Design the piston rod of a 63 mm air cylinder. Datum: the shoulder against which the piston assembly is clamped.

Behind it sits a stack 96.3 mm long with 13 mm bores, held by an M12 x 1.25 nut 10.8 mm high. The piston, from 30 to 66.3 mm, has an O-ring of 13 mm bore that must slide on undamaged. The cap's floor comes within 111.8 mm of the datum; keep 3 mm clear of it.

Ahead, the rod runs in a 20 H7 bush and a rod seal. The customer's M16 x 1.5 thread, 32 mm long, starts from a second shoulder at 129.7 mm. He holds the rod there with a 17 mm spanner. When retracted, the seal's outer lip is at 120.4 mm and must stay on round rod.

Thrust is 3.74 kN, pull 3.36 kN. Air is oil-free. 10,000 a year.

Dry air and a rubbing seal call for a hard, smooth surface, so this is C45 bar, ground, hard-chromed and polished to 20 f7. Only the ends and the flats are cut.

The stub is 12.94 mm across and 108.35 mm long, which leaves 3.45 mm before the floor. Its M12 thread is smaller than the O-ring's bore, and a 2 mm cone leads the ring up onto the full diameter. Tightened to 40 N m, the nut clamps with about 18.5 kN, 5.5 times the pull. That is 18,500/92 = 200 MPa in the thread. An undercut 3 mm long, 12.4 mm across, lets the stack seat square on the shoulder.

At the front, a 3 mm relief behind the M16 thread lets the rod end screw fully home. The spanner flats are 6 mm long and end in 30° ramps, over which the seal slides at assembly. The ramps stop at 121.15 mm, 0.75 mm outside the seal's lip. The lip needs that room: the 3 mm polyurethane bumper that stops the piston bears on about 640 mm², and at 3.36 kN, or 5 MPa, it gives some 0.3 mm, which leaves 0.45 mm. Flats of 6.5 mm would start with only 0.25 mm and let the lip onto the ramps.

The part in CadQuery (millimetres):

```python
"""Rod. z = 0 is the shoulder that takes the piston's thrust."""

from math import radians, tan
import cadquery as cq

STROKE = 80
TRAVEL = STROKE + 0.7  # from bumper to bumper, as the stroke may be long but never short
LENGTH = 121 + STROKE  # between the mounting faces, ISO 6431
PLAY = 0.06  # off the diameter of what slides or slips in, as drawn; the rod is finished to 20 f7, 19.959 to 19.980
LEAD_ANGLE = 60  # between the ramps of the two flats, so each rises at 30 degrees to the axis
LEAD_SLOPE = tan(radians(LEAD_ANGLE / 2))
CAP_L = 29
SPIGOT_L = 10
BARREL_L = LENGTH - 2 * CAP_L
BUMPER_T = 3
PISTON_L = BARREL_L - TRAVEL - 2 * (SPIGOT_L + BUMPER_T)
STUB_D = 13
PLUNGER_L = 30
ROD_D = 20
ROD_OUT = 37
ROD_M = 16
ROD_THREAD_L = 32
FLATS_AF, FLATS_L, ROD_CHAMFER, RELIEF_DEPTH, RELIEF_L = 17, 6, 1, 1.15, 3  # the flats' ramps clear the seal's lip even as the bumper yields
STUB_M = 12
STUB_PITCH = 1.25
STUB_END_L = 19
UNDERCUT_D = 12.4
PISTON_NUT_T = 10.8
STUB_L = PISTON_L + 2 * PLUNGER_L + PISTON_NUT_T + STUB_PITCH  # its end clears the rear floor by more than a bumper's thickness
PISTON_AT = CAP_L + SPIGOT_L + BUMPER_T  # its rear face, retracted
ROD_AT = PISTON_AT + PISTON_L + PLUNGER_L  # the shoulder that the piston is clamped to
ROD_L = LENGTH + ROD_OUT - ROD_AT


def stub_outline():
    """From the stub's end to the shoulder at z = 0; a cone leads the piston's O-ring off the thread."""
    m, r = STUB_M / 2, (STUB_D - PLAY) / 2
    return [
        (m - ROD_CHAMFER, -STUB_L),
        (m, ROD_CHAMFER - STUB_L),
        (m, STUB_END_L - STUB_L),
        (r, STUB_END_L + 2 * ROD_CHAMFER - STUB_L),
        (r, -RELIEF_L),
        (UNDERCUT_D / 2, -RELIEF_L),
        (UNDERCUT_D / 2, 0),
    ]


r, m, tip, flat = (ROD_D - PLAY) / 2, ROD_M / 2, ROD_L + ROD_THREAD_L, FLATS_AF / 2
rod = (
    cq.Workplane("XZ")
    .polyline([
        (0, -STUB_L),
        *stub_outline(),
        (r, 0),
        (r, ROD_L - 2 * ROD_CHAMFER),
        (r - ROD_CHAMFER, ROD_L),
        (m - RELIEF_DEPTH, ROD_L),
        (m - RELIEF_DEPTH, ROD_L + RELIEF_L),
        (m, ROD_L + RELIEF_L),
        (m, tip - ROD_CHAMFER),
        (m - ROD_CHAMFER, tip),
        (0, tip),
    ])
    .close()
    .revolve(360, (0, 0), (0, 1))
)

# the spanner flats end in ramps, which the rod seal rides over
flat_cutter = (
    cq.Workplane("XZ")
    .polyline([
        (flat, ROD_L),
        (flat, ROD_L - FLATS_L),
        (ROD_D, ROD_L - FLATS_L - (ROD_D - flat) / LEAD_SLOPE),
        (ROD_D, ROD_L),
    ])
    .close()
    .extrude(ROD_D, both=True)
)

result = rod.cut(flat_cutter).cut(flat_cutter.mirror("YZ"))
```
